- A navigation light must show under each arm of a spraying drone. This piece brings the light out from an LED inside a closed aluminium controller housing.
- The housing's floor is 2 mm thick and has a slot of 3.2 × 10.2 mm with 1 mm corner radii.
- The LED sits on the underside of a circuit board, 4.5 mm above the housing's outer face. It needs 1.5 mm of free height. Clear resin is poured round it later and must not leak out through the slot.
- Outside, the nearest cooling fin begins 7.9 mm from the slot's centre, parallel to its long side. The fins are 7 mm high. Along the slot's long side, a round boss of 6.6 mm stands 22 mm from its centre at each end, 2 mm off the slot's centre line toward the fin.
- Exposed to sun, spray, grit and knocks in transport.
- Yearly need: 80,000.

The light has to pass a narrow slot and then spread. A single clear moulding in polycarbonate can do both and takes knocks. It must be a UV-stabilised grade, as the plain one yellows and turns brittle in the sun. Solvents in some crop sprays can crack polycarbonate. That risk is still open: bonded lenses must be wetted with the sprays in use and watched for cracks before the mould is ordered.

The stem is 3 × 10 mm and 3 mm long. It passes the 2 mm floor and ends 1 mm above it, which leaves the LED its 1.5 mm. The resin then fills the gap between LED and stem, so no air lies in the light's way.

Outside, a head of 12 × 36 mm is meant to give an area that can be seen from below. As drawn, with a smooth face, it lights up over only about 8 × 15 mm: light that meets the face at more than 39° from square is thrown back, and 3.2 mm × tan 39° reaches just 2.6 mm beyond the stem on each side. The mould must give the outer face a fine matt texture, which lets more of that light out and widens the patch. Half its width is 6 mm, which clears the fin at 7.9 mm, and its length fits between the two bosses. It is 3.2 mm thick, less than the fins' height, so the fins meet the ground or a crate first. Its sides slope by 8° and its outer edge is rounded to 2 mm, so that dirt finds no corner.

The head overlaps the slot all round. Bonded there, it closes the housing before the resin is poured.

The model, in build123d:

```python
"""Beacon lens. The arm's navigation light: its stem ends in the clear resin, under the controller's LED. z = 0 under the housing."""

import math
from build123d import *

UP = (0, 0, 1)
DRAFT = 1.5


def tan(degrees):
    return math.tan(math.radians(degrees))


ESC_DEEP = 17
ESC_BOARD_Z = -12.5
BEACON = (12, 36, 3.2)
BEACON_STEM = (3, 10)


def outline(points, r=0, inset=0):
    """A polygon with rounded corners, drawn in by inset."""
    points = [Vector(*p) for p in points]
    if sum(a.cross(b).Z for a, b in zip(points, points[1:] + points[:1])) < 0:
        points.reverse()
    bends = []
    for before, at, after in zip(points[-1:] + points, points, points[1:] + points[:1]):
        come, go = (at - before).normalized(), (after - at).normalized()
        at += Vector(UP).cross(come + go) * (inset / (1 + come.dot(go)))
        turn = math.atan2(come.cross(go).Z, come.dot(go))
        radius = max(r - math.copysign(1, turn) * inset, 0.3) if r else 0
        run = radius * math.tan(abs(turn) / 2)
        bends.append((at - come * run, at + (go - come).normalized() * (math.hypot(radius, run) - radius), at + go * run))
    edges = []
    for bend, following in zip(bends, bends[1:] + bends[:1]):
        edges += [Edge.make_three_point_arc(*bend)] if r else []
        edges.append(Edge.make_line(bend[2], following[0]))
    return Wire(edges)


def prism(points, start, end, r=0, draft=DRAFT, inset=0, on=Plane.XY, mode=Mode.ADD):
    """An extrusion from start to end along the plane's normal, which narrows by the draft."""
    wires = [on.offset(z) * outline(points, r, inset + abs(z - start) * tan(draft)) for z in (start, end)]
    add(Solid.make_loft(wires, ruled=True) if draft else Solid.extrude(Face(wires[0]), on.z_dir * (end - start)), mode=mode)


def pad(length, width, start, end, at=(0, 0), **how):
    prism([(at[0] + i * length / 2, at[1] + j * width / 2) for i, j in ((-1, -1), (1, -1), (1, 1), (-1, 1))], start, end, **how)


with BuildPart() as piece:
    pad(*BEACON[:2], 0, -BEACON[2], r=5.5, draft=8)
    fillet(piece.edges().group_by(Axis.Z)[0], 2)
    pad(*BEACON_STEM, 0, ESC_DEEP + ESC_BOARD_Z - 1.5, r=1, draft=0.6)

result = piece.part
```
